A servo motor turns a robot arm on its base through one enclosed spur pair ahead of the main reducer. Needed: the small gear on the motor shaft, 300 a year.

- Mating wheel: module 1.5, 20° pressure angle, 108 teeth, 16 mm wide, hardened. Centre distance 105.75 mm.
- Shaft end: Ø22, 18 mm long from a Ø25 shoulder, with a 6 mm parallel key and an M8 thread for an end screw with a Ø28 washer.
- The wheel's near face lies 2 mm beyond that shoulder.
- The motor goes in with the gear already on it, through a Ø64 bore.
- Torque 12 N m continuous, 29 N m peak, reversing; 3,000 rpm; in grease.
- Low backlash, since the arm's position depends on it.

The centre distance fixes the teeth: 2 × 105.75 / 1.5 = 141, less 108, leaves 33. Their tip circle is 52.5 mm, which passes the Ø64 bore.

The gear is 19 mm wide. It overlaps the 16 mm wheel at both sides, so small errors in height cost no contact, and it stands 1 mm past the shaft's end, so the washer clamps the gear and not the shaft.

At peak torque the teeth carry 29 / 0.02475 = 1.17 kN. Over 16 mm that is about 130 MPa of bending at the root. Wear under constant reversing matters more, so I use 16MnCr5, hobbed and case-hardened. The bore is ground after hardening, to bring the teeth back true to the shaft. Teeth are thinned by only 0.08 mm for backlash. Over the keyway 9 mm of steel remain under the tooth roots, six times the module.

The model, in CadQuery:

```python
"""Pinion. z = 0 is the motor's mounting face; the shaft points to +z, and its shoulder, where the gear begins, is at z = 10."""

import math
import cadquery as cq

LEAD = 0.5
MODULE = 1.5
PINION_TEETH = 33
BACKLASH = 0.08
PINION_WIDTH = 19
END_R = 11
KEY = 6
MOTOR_SHOULDER = 10


def level(z):
    return cq.Workplane("XY", origin=(0, 0, z))


def keyway_top(radius, width):
    return radius + 0.4 * width + 0.4


def keyway(radius, width, z0, z1):
    return level(z0).box(keyway_top(radius, width), width, z1 - z0, centered=(False, True, False))


def spur_gear(teeth, z, width):
    """Involute teeth of 20 degrees, one of them on +x."""
    pitch_r, angle = MODULE * teeth / 2, math.radians(20)
    base_r, root_r, tip_r = pitch_r * math.cos(angle), pitch_r - 1.25 * MODULE, pitch_r + MODULE
    involute = lambda a: math.tan(a) - a
    half = lambda r: (math.pi * MODULE / 2 - BACKLASH) / 2 / pitch_r + involute(angle) - involute(math.acos(min(base_r / r, 1)))
    spot = lambda r, a: (r * math.cos(a), r * math.sin(a))
    foot_r, step = root_r + 0.3 * MODULE, 2 * math.pi / teeth
    root_half = half(foot_r) + 0.3 * MODULE / root_r
    outline = level(z).moveTo(*spot(root_r, -root_half))
    for k in range(teeth):
        up, down = ([spot(r, k * step + s * half(r)) for r in (foot_r, pitch_r, tip_r)] for s in (-1, 1))
        outline = (
            outline.lineTo(*up[0])
            .threePointArc(up[1], up[2])
            .threePointArc(spot(tip_r, k * step), down[2])
            .threePointArc(down[1], down[0])
            .lineTo(*spot(root_r, k * step + root_half))
            .lineTo(*spot(root_r, (k + 1) * step - root_half))
        )
    return outline.close().extrude(width)


pinion = (
    level(MOTOR_SHOULDER)
    .circle(MODULE * (PINION_TEETH / 2 + 1))
    .circle(END_R)
    .extrude(PINION_WIDTH)
    .edges("%CIRCLE")
    .chamfer(LEAD)
    .intersect(spur_gear(PINION_TEETH, MOTOR_SHOULDER, PINION_WIDTH))
    .cut(keyway(END_R, KEY, MOTOR_SHOULDER, MOTOR_SHOULDER + PINION_WIDTH))
)

result = pinion
```
